This lid closes a pump's electronics box and carries its operating panel. Plan positions are from the box's middle; heights are from the floor.
- Box: 240 x 268 outside; rim arched across, radius 670, crown 165.5; foam gasket on it, 4.5 mm thick when free, squeezed to 3 mm. M5 posts at (±105.5, ±118), height 160, with metal sleeves 8 mm outside and 3 high. Bonded sealing washers, 10 mm outside and 1 thick, lie under the screw heads.
- Control board: hangs inside, upper face at 222.9, on 2.9 mm tapping screws at (−63, −12), (−40, 13), (−33, −8), (−40, −38), (−5, −38), (10, −8), (58, −14).
- Rubber keys, about 11 mm: (−48, −2), (−48, −23), (−18, −23), (7, −23).
- Lamps: 3 mm light pipes at (46, 0) and (60, 0); ten 2 mm light guides at 3.6 pitch centred on (3, 0), under a window about 39 x 8.
- Top no higher than 260. IP55, flame retardant, 20,000 a year.

So many openings and bosses in one shell call for injection moulding. Flame-retardant polycarbonate also stands knocks. The wall is 3 mm over most of the shell, with draft on every side.

The roof is arched, 15 mm from shoulder to crown, which stiffens it and sheds most water. Keys and lamps need a flat face, so a 150 x 100 mm panel is sunk into the crown at 233.3 mm. The inside follows it, to keep the wall even. At its long edges the panel lies about 0.5 mm below the roof, so a film of water can stand on it: keys, window and light pipes must be sealed to the lid.

Four wells take the screws down to the posts. Their floors are as thick as the metal sleeves are high, so the screws clamp metal on metal, and the gasket gap doesn't depend on torque. Water can stand in the wells, and their holes open inside the gasket, so the sealing washers can't be left out. Their rubber lips seal on the sleeves, not on the lid, so the sleeves must be glued into their holes all round, or water gets in past them.

Seven bosses with 2.3 mm pilot holes reach down to the control board. Key holes are 11.8 mm, about 0.4 mm clear all round. The window lies in a field 1.2 mm deep, with ten holes below it for the light guides.

CAD program (CadQuery, mm):

```python
"""Lid."""

from math import radians, tan
import cadquery as cq

BOX_L = 240
BOX_W = 268
SEAM_Z = 165.5
SEAM_R = 670
GASKET_GAP = 3
POSTS, POST_Z = [(x, y) for x in (-105.5, 105.5) for y in (-118, 118)], 160  # wells stand clear of the lid's walls
LID_TOP, LID_SHOULDER, LID_T, WELL_D = 236, 221, 3, 11.5
LIMITER = (8, 6, LID_T)
PANEL_L, PANEL_W, PANEL_Z = 150, 100, 233.3
FIELD_X, FIELD_L, FIELD_W, FIELD_DEPTH, PRONG_D = 3, 40, 8, 1.2, 2
SCALE = [(FIELD_X + 3.6 * (k - 4.5), 0) for k in range(10)]  # the setpoint's lamps
KEYS = [(-48, -2), (-48, -23), (-18, -23), (7, -23)]
KEY_D = 11
LAMPS = [(46, 0), (60, 0)]
LAMP_D = 3.1
CONTROL_TOP = 222.9
CONTROL_SCREWS = [(-63, -12), (-40, 13), (-33, -8), (-40, -38), (-5, -38), (10, -8), (58, -14)]  # their bosses locate the keymat


def level(z, x=0):
    return cq.Workplane("XY", origin=(x, 0, z))


def boss(points, d, start, end, angle=1.5):
    """A drafted round at each point: d across at start, widening toward end."""
    height = abs(end - start)
    cone = cq.Solid.makeCone(
        d / 2, d / 2 + height * tan(radians(angle)), height, cq.Vector(0, 0, start), cq.Vector(0, 0, end - start)
    )
    return cq.Workplane("XY").pushPoints(points).eachpoint(lambda loc: cone.moved(loc))


def below_seam(lift=0):
    """All that lies under the arched joint of box and lid."""
    plane = cq.Plane(origin=(-BOX_L, 0, SEAM_Z - SEAM_R), xDir=(0, 0, -1), normal=(1, 0, 0))
    return cq.Workplane(plane).circle(SEAM_R + lift).extrude(2 * BOX_L)


def hood(inset):
    """The lid's outside, or with an inset its room."""
    w, low = BOX_W / 2 - inset, SEAM_Z - 20
    foot = BOX_L / 2 + 0.3 - inset
    head = foot - 100 * tan(radians(1.5))
    ends = (
        cq.Workplane("XZ", origin=(0, BOX_W, 0))
        .polyline([(-foot, low), (foot, low), (head, low + 100), (-head, low + 100)])
        .close()
        .extrude(2 * BOX_W)
    )
    recess = (  # the keypad's recess
        level(PANEL_Z - inset)
        .placeSketch(cq.Sketch().rect(PANEL_L + inset, PANEL_W + inset).vertices().fillet(4))
        .extrude(4, taper=-30)
    )
    return (
        cq.Workplane("YZ", origin=(-BOX_L, 0, 0))
        .moveTo(3.5 - w, LID_SHOULDER - inset)
        .lineTo(0.1 - w, 160)
        .lineTo(-w - 0.1, low)
        .lineTo(w + 0.1, low)
        .lineTo(w - 0.1, 160)
        .lineTo(w - 3.5, LID_SHOULDER - inset)
        .threePointArc((0, LID_TOP - inset), (3.5 - w, LID_SHOULDER - inset))
        .close()
        .extrude(2 * BOX_L)
        .edges("|X")
        .edges(">Z")
        .fillet(19 - inset)
        .intersect(ends)
        .edges()
        .filter(lambda e: abs(e.Center().x) > 100 and e.Center().z > low + 1)
        .fillet(4 - inset)
        .cut(recess)
    )


def lid_room():
    return (
        hood(LID_T)
        .cut(boss(POSTS, WELL_D + 3, POST_Z, LID_TOP, 1))
        .cut(boss(CONTROL_SCREWS, 6, CONTROL_TOP, PANEL_Z, 1))
        .union(boss(CONTROL_SCREWS, 2.3, PANEL_Z - 2, CONTROL_TOP, 0.5))
    )


openings = (
    level(PANEL_Z)
    .pushPoints(KEYS)
    .circle(KEY_D / 2 + 0.4)
    .pushPoints(LAMPS)
    .circle(LAMP_D / 2)
    .pushPoints(SCALE)
    .circle(PRONG_D / 2 + 0.15)
    .extrude(-LID_T)
)
field = (  # the setpoint field
    level(PANEL_Z, FIELD_X)
    .placeSketch(cq.Sketch().rect(FIELD_L, FIELD_W).vertices().fillet(2))
    .extrude(-FIELD_DEPTH)
)

result = (
    hood(0)
    .cut(lid_room())
    .cut(below_seam(GASKET_GAP))
    .cut(boss(POSTS, WELL_D, POST_Z + LID_T, LID_TOP, 1))
    .cut(level(0).pushPoints(POSTS).circle(LIMITER[0] / 2).extrude(LID_TOP))
    .cut(openings)
    .cut(field)
)
```
